- Turns a front leg of a walking ride round a circle of 26 mm radius.
- Datum: the shaft's axis, and the outer face of the plate that holds the shaft's bearing.
- The shaft is 25 mm thick and ends 34.5 mm out from the plate. Its 8 x 7 x 20 key is centred at 21.5 mm.
- Bolt heads on the plate stand 5.3 mm high. A cage post 52.5 mm ahead of the shaft, 25 mm thick, stands out 7.5 mm.
- The leg's housing begins 37 mm out and is 56 mm wide. It holds two ball bearings of 25 mm bore, with 32 mm inner rings and 0.6 mm corners, kept by a 4 mm washer and an M16 lock nut 19.6 mm high.
- Torque is 27 N m rated and varies at every step, so no play may develop on the shaft.
- A kerb can bring 115 N m of bending at the housing's inner face.
- Two per ride, 200 a year.

With the axes 26 mm apart, a 25 mm hole for a separate pin would leave 1 mm beside the 25 mm shaft bore. So web and pin are one piece of S355: the web is milled from a block, then the pin is turned.

The web is 25 mm thick and starts 9 mm out. Its pin end sweeps a 43 mm radius and would strike the post, whose near side is 40 mm away; this way it passes 1.5 mm outside.

The key alone would bear 27 N m / 12.5 mm over 36 mm², or 60 MPa, and could work loose. A 2 mm slit and an M8 screw therefore clamp the hub on the shaft. The pin's collar overlaps the bore by 2 mm and stops the shaft's end.

The pin has a 31 mm collar for the inner ring, a 24.98 mm journal with a 0.6 mm root radius, and an M16 thread. The kerb load gives 75 MPa at its root.

The model, in CadQuery:

```python
"""Crank."""

import math
import cadquery as cq

SIDES = (-1, 1)  # sign of y
THROW = 26
CRANKSHAFT_D = 25
CRANK_Y, CRANK_T, CRANK_BORE_L, CRANK_HUB, CRANK_BOSS = 114, 25, 25.5, 43, 34
PINCH_ANGLE, PINCH_ARM, PINCH_SEAT, PINCH_LUG, SLIT = 75, 18.5, 9.5, (25, 12, 4), 2  # the crank's M8 clamp; lug: reach, half width, corner
KEYS = {25: (8, 20, 4, 3.3), 20: (6, 20, 3.5, 2.8), 10: (3, 10, 1.8, 1.4)}  # DIN 6885 by shaft: width, length, depth in shaft, in hub
LEG_Y = 170
HIP_W = 56
BEARING_6005 = (25, 32, 47, 12)
ROOT_R = 0.6
LEAD_IN = 1.5
CLEARANCE = {5: 5.5, 6: 6.6, 8: 9}
HIP_Y = LEG_Y - HIP_W / 2


def belt(*circles):
    """The outline round circles of (x, y, radius), which follow each other anticlockwise."""
    sides = []
    for (xa, ya, ra), (xb, yb, rb) in zip(circles, circles[1:] + circles[:1]):
        angle = math.atan2(yb - ya, xb - xa) - math.acos((ra - rb) / math.hypot(xb - xa, yb - ya))
        nx, ny = math.cos(angle), math.sin(angle)
        sides.append(((xa + ra * nx, ya + ra * ny), (xb + rb * nx, yb + rb * ny)))
    outline = cq.Workplane("XY").moveTo(*sides[0][0])
    for (_, end), (following, _) in zip(sides, sides[1:] + sides[:1]):
        outline = outline.lineTo(*end).tangentArcPoint(following, relative=False)
    return outline.close()


def bore_with_keyway(d, length):
    width, _, _, deep = KEYS[d]
    reach = d / 2 + deep
    return cq.Workplane("XY").circle(d / 2).extrude(length).moveTo(reach / 2, 0).rect(reach, width).extrude(length)


JOURNAL_D = BEARING_6005[0] - 0.02
COLLAR_D = 31
JOURNAL_SHORT, JOURNAL_THREAD = 0.5, 27.5  # a journal ends inside its bearing; M16 for washer and lock nut
JOURNAL_L = HIP_W - JOURNAL_SHORT
CRANK_ROOT, PINCH_HEAD = HIP_Y - CRANK_Y, 14


def crank_outline():
    reach, half, corner = PINCH_LUG
    x, y = reach - corner, half - corner
    c, s = math.cos(math.radians(PINCH_ANGLE)), math.sin(math.radians(PINCH_ANGLE))
    lug = [(x * c - side * y * s, x * s + side * y * c, corner) for side in SIDES]
    return belt((0, 0, CRANK_HUB / 2), *lug, (-THROW, 0, CRANK_BOSS / 2))


def crank_pin():
    """The pin from the web's outer face on."""
    shoulder = CRANK_ROOT + JOURNAL_L
    end = shoulder + JOURNAL_THREAD
    return (
        cq.Workplane("XZ", origin=(-THROW, 0, 0))
        .moveTo(0, CRANK_T)
        .lineTo(COLLAR_D / 2, CRANK_T)
        .lineTo(COLLAR_D / 2, CRANK_ROOT)
        .lineTo(JOURNAL_D / 2 + ROOT_R, CRANK_ROOT)
        .tangentArcPoint((-ROOT_R, ROOT_R))
        .lineTo(JOURNAL_D / 2, shoulder - LEAD_IN)
        .lineTo(JOURNAL_D / 2 - LEAD_IN, shoulder)
        .lineTo(8, shoulder)
        .lineTo(8, end - 1.3)
        .lineTo(8 - 1.3, end)
        .lineTo(0, end)
        .close()
        .revolve(360, (0, 0, 0), (0, 1, 0))
    )


def make_crank():
    """Web and pin are one piece. The slit hub is keyed and clamped, and the shaft's end stops under the pin's collar.

    The origin is on the shaft's axis at the web's inner face, 9 mm out from the bearing's plate; z points outward.
    """
    crank = (
        crank_outline().extrude(CRANK_T)
        .union(crank_pin())
        .cut(bore_with_keyway(CRANKSHAFT_D, CRANK_BORE_L))
        .cut(cq.Workplane(obj=cq.Solid.makeCone(CRANKSHAFT_D / 2 + 0.5, CRANKSHAFT_D / 2, 0.5)))
    )
    # the middle of the slit, z toward the screw's head
    c, s = math.cos(math.radians(PINCH_ANGLE)), math.sin(math.radians(PINCH_ANGLE))
    pinch = cq.Plane(origin=(PINCH_ARM * c, PINCH_ARM * s, CRANK_T / 2), xDir=(c, s, 0), normal=(-s, c, 0))
    return (
        crank
        .cut(cq.Workplane(pinch).box(PINCH_ARM, 2 * CRANK_T, SLIT))
        .cut(cq.Workplane(pinch).circle(4).extrude(CRANK_HUB / 2, both=True))  # M8
        .cut(cq.Workplane(pinch).circle(CLEARANCE[8] / 2).extrude(CRANK_HUB))
        .cut(cq.Workplane(pinch).workplane(offset=PINCH_SEAT).circle(PINCH_HEAD / 2).extrude(CRANK_HUB))
    )


result = make_crank()
```
